Needed: the housing of a toy robot's gearbox, 200,000 a year. It holds the motor, two gear pins and one end of the wheel axle. Origin: axle line and robot's middle plane; x left, y rearward, z up, in mm.

- Shafts at (y, z): motor (5.3, 9.8), first gear (−1.0, 14.0), second gear (−4.1, 7.1).
- Gears, tip radius and x: axle gear 6.64, 7.4 to 10.1; first 6.24, from 3.1; second 6.24, from 5.3; motor pinion 2.05, 2.6 to 5.0.
- Pins: steel, 1 × 10, starting at x = 1.5.
- Motor: 12 mm can, 10 over its flats, 15 long; front face at x = 1.5, body toward −x.
- Axle: 2.4 mm. The right wheel's drum begins at x = −15.0.
- A frame wall with a 4.76 mm hole on the axle line, x = −14.7 to −13.7, carries the housing.
- The robot's base, a plate 2.55 to 3.75 below the axle, has a window in which the housing sits: x = 1.4 to 11.6, y = −8.05 to 8.9. It is open to the front, where the floor of the robot's shell bounds it.
- A separate lid closes it at x = 10.3, held by two 2 × 6 tapping screws; all gears go in from there.
- The table is 11.25 below the axle.
- Stall torque at the axle is 8 mN m; the gears get silicone grease, which spares ABS, and hair must stay out.

Gears of this size need true shaft distances more than strength: 8 mN m at the axle gear is little over 1 N on its teeth. So the case is one ABS moulding, parted at its open face, and a single core forms the chamber, both pin holes and the axle's bore.

Its outline runs taut round the gears, with 1 mm walls and a 1.2 mm floor, and stays 3.3 mm above the table. The pin holes are 0.99 mm, a 1% press that ABS bears. Raised pads stop 0.2 mm short of each compound gear. The second gear's pad sits off centre, because the first gear's teeth pass 0.9 mm from that pin.

The motor's pocket is 10 mm deep with flats against turning. Its draft makes it grip the can only at the bottom, so the motor slides in easily.

A 4.6 mm tube carries the axle out to x = −14.9, through the frame wall. Only its last 2.5 mm is bored to 2.5 mm; the rest is wider, which puts the bearing close to the wheel.

The part in CadQuery (millimetres):

```python
"""Gear case. Here z counts from the table, 11.25 below the axle; x and y are as in the brief."""

import math
import cadquery as cq

RIB = 1.0
RIB_DRAFT = 0.6
SKIRT_Z = 7.5
PILOT_D = 1.6
BOSS_D = 4.2
WHEEL_D = 22.5
WHEEL_X = 16.9
AXLE_Z = WHEEL_D / 2
AXLE_RUN = 2.5
DRUM_H = 1.9
MODULE = 0.4
SHIFT = 0.4
MOTOR_TEETH, FIRST_TEETH, SECOND_TEETH, OUTPUT_TEETH = 8, (30, 8), (30, 9), 32
SECOND_WAY, FIRST_WAY, MOTOR_WAY = 120, 66, -34  # from each shaft to the next, from +y toward +z
GEAR_PIN_D = 1
END_PLAY = 0.2
PIN_TIGHT = 0.01  # steel pins stretch their holes in ABS by 1%
CASE_X, COVER_X, CASE_T, CASE_WALL = 1.5, 10.3, 1.2, 1.0
FIRST_X = (3.1, 4.7, 7.3)
SECOND_X = (5.3, 6.9, 10.1)
OUTPUT_X = (7.4, 10.1)
CASE_SCREWS = [(9.2, 12.5), (-9.8, 25.8)]  # y, z
TUBE_D = 4.6
CASE_TUBE_X = WHEEL_X - DRUM_H - 0.1
MOTOR_D = 12
MOTOR_FLATS = 10
MOTOR_POCKET = 10


def step(start, length, angle):
    return (start[0] + length * math.cos(math.radians(angle)), start[1] + length * math.sin(math.radians(angle)))


AXLE = (0, AXLE_Z)
SECOND = step(AXLE, MODULE * (OUTPUT_TEETH + SECOND_TEETH[1]) / 2, SECOND_WAY)
FIRST = step(SECOND, MODULE * (SECOND_TEETH[0] + FIRST_TEETH[1]) / 2, FIRST_WAY)
MOTOR = step(FIRST, MODULE * (FIRST_TEETH[0] + MOTOR_TEETH) / 2, MOTOR_WAY)


def across(x):
    """The workplane across the shafts at x, with y and z as its axes."""
    return cq.Workplane("YZ", origin=(x, 0, 0))


def draft_run(length):
    return length * math.tan(math.radians(RIB_DRAFT))


def turned(origin, *profile):
    """A solid of revolution about the x direction through origin, from (radius, x) corners."""
    return (
        cq.Workplane("XY", origin=origin)
        .polyline([(x, r) for r, x in profile])
        .close()
        .revolve(360, (0, 0, 0), (1, 0, 0))
    )


def bore(origin, d, depth, lead=0.3):
    """A cored hole from origin toward -x, with a lead-in."""
    r = d / 2
    return turned(origin, (0, 0), (r + lead, 0), (r, -lead), (r - draft_run(depth - lead), -depth), (0, -depth))


def belt(x, circles):
    """The taut outline round circles (centre, radius), given anticlockwise."""
    ways = [
        math.degrees(math.atan2(q[1] - p[1], q[0] - p[0]) - math.acos((r - s) / math.dist(p, q)))
        for (p, r), (q, s) in zip(circles, circles[1:] + circles[:1])
    ]
    outline = across(x)
    for k, (centre, r) in enumerate(circles):
        arrive, leave = ways[k - 1], ways[k]
        start = step(centre, r, arrive)
        outline = outline.lineTo(*start) if k else outline.moveTo(*start)
        outline = outline.threePointArc(
            step(centre, r, arrive + (leave - arrive) % 360 / 2), step(centre, r, leave)
        )
    return outline.close()


def tip_radius(teeth):
    return MODULE * (teeth / 2 + (1.12 if teeth < 17 else 1 - SHIFT))


def gear_circles(more):
    return [(AXLE, tip_radius(OUTPUT_TEETH) + 0.35 + more), (MOTOR, MOTOR_D / 2 + CASE_T - CASE_WALL + 0.2 + more),
            (FIRST, tip_radius(FIRST_TEETH[0]) + 0.35 + more), (SECOND, tip_radius(SECOND_TEETH[0]) + 0.35 + more)]


def case_outline():
    axle, motor, first, second = gear_circles(CASE_WALL)
    low, high = [(screw, BOSS_D / 2) for screw in CASE_SCREWS]
    return belt(COVER_X, [axle, low, motor, first, high, second])


def motor_section(more):
    return (
        cq.Sketch()
        .circle(MOTOR_D / 2 + more)
        .rect(MOTOR_FLATS + 2 * more, 2 * MOTOR_D, mode="i")
    )


def case_step(more):
    """Only the output gear's part of the case hangs below the base."""
    x, z = OUTPUT_X[0] - 0.3 - CASE_WALL + more, SKIRT_Z + more
    end = x - OUTPUT_X[0]
    return (
        cq.Workplane("XZ")
        .polyline([(x, z - 10), (x, z), (end, z + draft_run(OUTPUT_X[0])), (end, z - 10)])
        .close()
        .extrude(15, both=True)
    )


def gear_chamber():
    depth = COVER_X - floor
    posts = across(floor).pushPoints(CASE_SCREWS).circle(BOSS_D / 2).extrude(depth, taper=RIB_DRAFT)
    return (
        belt(COVER_X, gear_circles(draft_run(depth) - 0.08))
        .extrude(-depth, taper=RIB_DRAFT)
        .cut(posts)
        .cut(case_step(CASE_WALL))
    )


floor, r = CASE_X + CASE_T, TUBE_D / 2
case = (
    case_outline()
    .extrude(CASE_X - COVER_X, taper=RIB_DRAFT)
    .cut(case_step(0))
    .cut(gear_chamber())
)

# thrust pads of the two compound gears
case = case.union(across(floor).pushPoints([FIRST]).circle(1.5).extrude(FIRST_X[0] - END_PLAY - floor))
case = case.union(
    across(floor)
    .pushPoints([step(SECOND, 1.1, FIRST_WAY + 180)])
    .circle(2.1)
    .extrude(SECOND_X[0] - END_PLAY - floor)
)
case = case.union(across(CASE_X).pushPoints([FIRST, SECOND]).circle(1.5).extrude(-RIB, taper=5))

# the motor's pocket grips the can at its bottom
case = case.union(
    across(CASE_X)
    .center(*MOTOR)
    .placeSketch(motor_section(CASE_T))
    .extrude(-MOTOR_POCKET, taper=RIB_DRAFT)
)
case = case.cut(
    across(CASE_X - MOTOR_POCKET)
    .center(*MOTOR)
    .placeSketch(motor_section(draft_run(MOTOR_POCKET) - 0.02))
    .extrude(MOTOR_POCKET, taper=RIB_DRAFT)
)

# the axle's tube
case = case.union(
    turned((0, *AXLE), (0, CASE_X), (r + 0.18, CASE_X), (r, -CASE_TUBE_X), (0, -CASE_TUBE_X))
)
case = case.cut(
    turned(
        (0, *AXLE),
        (0, floor),
        (1.56, floor),
        (1.39, 3 - CASE_TUBE_X),
        (AXLE_RUN / 2, 2.5 - CASE_TUBE_X),
        (AXLE_RUN / 2, -CASE_TUBE_X),
        (0, -CASE_TUBE_X),
    )
)

# holes for the motor's pinion and the gear pins
case = case.cut(
    across(CASE_X)
    .pushPoints([MOTOR])
    .circle(tip_radius(MOTOR_TEETH) + 0.15)
    .pushPoints([FIRST, SECOND])
    .circle(GEAR_PIN_D * (1 - PIN_TIGHT) / 2)
    .extrude(SECOND_X[0] - CASE_X)
)
for screw in CASE_SCREWS:
    case = case.cut(bore((COVER_X, *screw), PILOT_D, COVER_X - floor))

result = case
```
